A field robot's camera arm has two side plates joined by aluminium cross tubes, 22 mm in diameter. The plates can bear the arm's 710 N end load alone; a brace is wanted that ties six of the tubes together in an upright plane and makes the arm stiffer. From the first tube's centre, the others lie at (210, 305), (420, 105), (630, 353), (840, 209) and (1,050, 401) mm, forward and up. The brace must be welded to each tube and stay between the upper and lower ones. It lives outdoors. Two go into each arm, so 20 a year.

Six tubes lying alternately low and high suggest a single zigzag: one rod, six bends, and no joints but the welds to the tubes. It is bent from 6 mm 6061 rod in the soft T4 temper, which takes the 15 mm bend radius and welds to the tubes' alloy.

Each bend's outside touches its tube from within the arm, with the rod's centre 14 mm from the tube's. That keeps the rod between the two rows and gives every weld a crossing of two round faces. Past the first and last tube the rod runs on for a short tail, so these welds also sit on a full bend.

Six millimetres is slender for struts up to 350 mm long. That is acceptable because the side plates carry the load; the rod only adds stiffness.

CAD program (build123d, mm):

```python
"""Arm brace. x runs rearward and y up; the first tube's centre lies at (-202, 0)."""

import math
from build123d import *

ARM_ROOT = -368
RUNG_FIRST, RUNG_PITCH, RUNG_COUNT = -570, 210, 6
UPPER_Z, UPPER_RISE, LOWER_Z, LOWER_RISE = 1097, 6.5, 816, 14  # height of the first rungs, and the chords' slopes in degrees
RUNG_D = 22
ARM_BRACE_D = 6
ARM_BRACE_R = 15
Z = Vector(0, 0, 1)


def polar(r, angle, centre=(0, 0)):
    return centre[0] + r * math.cos(math.radians(angle)), centre[1] + r * math.sin(math.radians(angle))


def upper_chord(y):
    return UPPER_Z + (RUNG_FIRST - y) * math.tan(math.radians(UPPER_RISE))


def lower_chord(y):
    return LOWER_Z + (RUNG_FIRST - y) * math.tan(math.radians(LOWER_RISE))


RUNG_Y = [RUNG_FIRST - k * RUNG_PITCH for k in range(RUNG_COUNT)]
UPPER_RUNGS, LOWER_RUNGS = [(y, upper_chord(y)) for y in RUNG_Y], [(y, lower_chord(y)) for y in RUNG_Y]


def shifted(points, origin):
    return [(p[0] - origin[0], p[1] - origin[1], *p[2:]) for p in points]


ARM_ORIGIN = (ARM_ROOT, LOWER_Z)


def arm_brace_points():
    """The corners of the rod that zigzags between the rungs, and touches each with a bend."""
    rungs = [(UPPER_RUNGS if k % 2 else LOWER_RUNGS)[k] for k in range(RUNG_COUNT)]
    rungs = [Vector(p) for p in shifted(rungs, ARM_ORIGIN)]
    points = list(rungs)
    for _ in range(6):
        path = [points[0] + Vector(polar(40, 45)), *points, points[-1] + Vector(polar(40, 205))]
        for k, rung in enumerate(rungs):
            a, b = (path[k] - path[k + 1]).normalized(), (path[k + 2] - path[k + 1]).normalized()
            points[k] = rung + (a + b).normalized() * ((RUNG_D + ARM_BRACE_D) / 2 + ARM_BRACE_R - 2 * ARM_BRACE_R / (a - b).length)
    return [(p.X, p.Y) for p in path]


points = arm_brace_points()
d = ARM_BRACE_D
radius = ARM_BRACE_R

with BuildPart() as rod:
    with BuildLine() as path:
        FilletPolyline(*points, radius=radius)
    with BuildSketch(Plane((*points[0], 0), x_dir=Z, z_dir=Vector(points[1]) - Vector(points[0]))):
        Circle(d / 2)
    sweep(path=path.wire())

result = rod.part
```
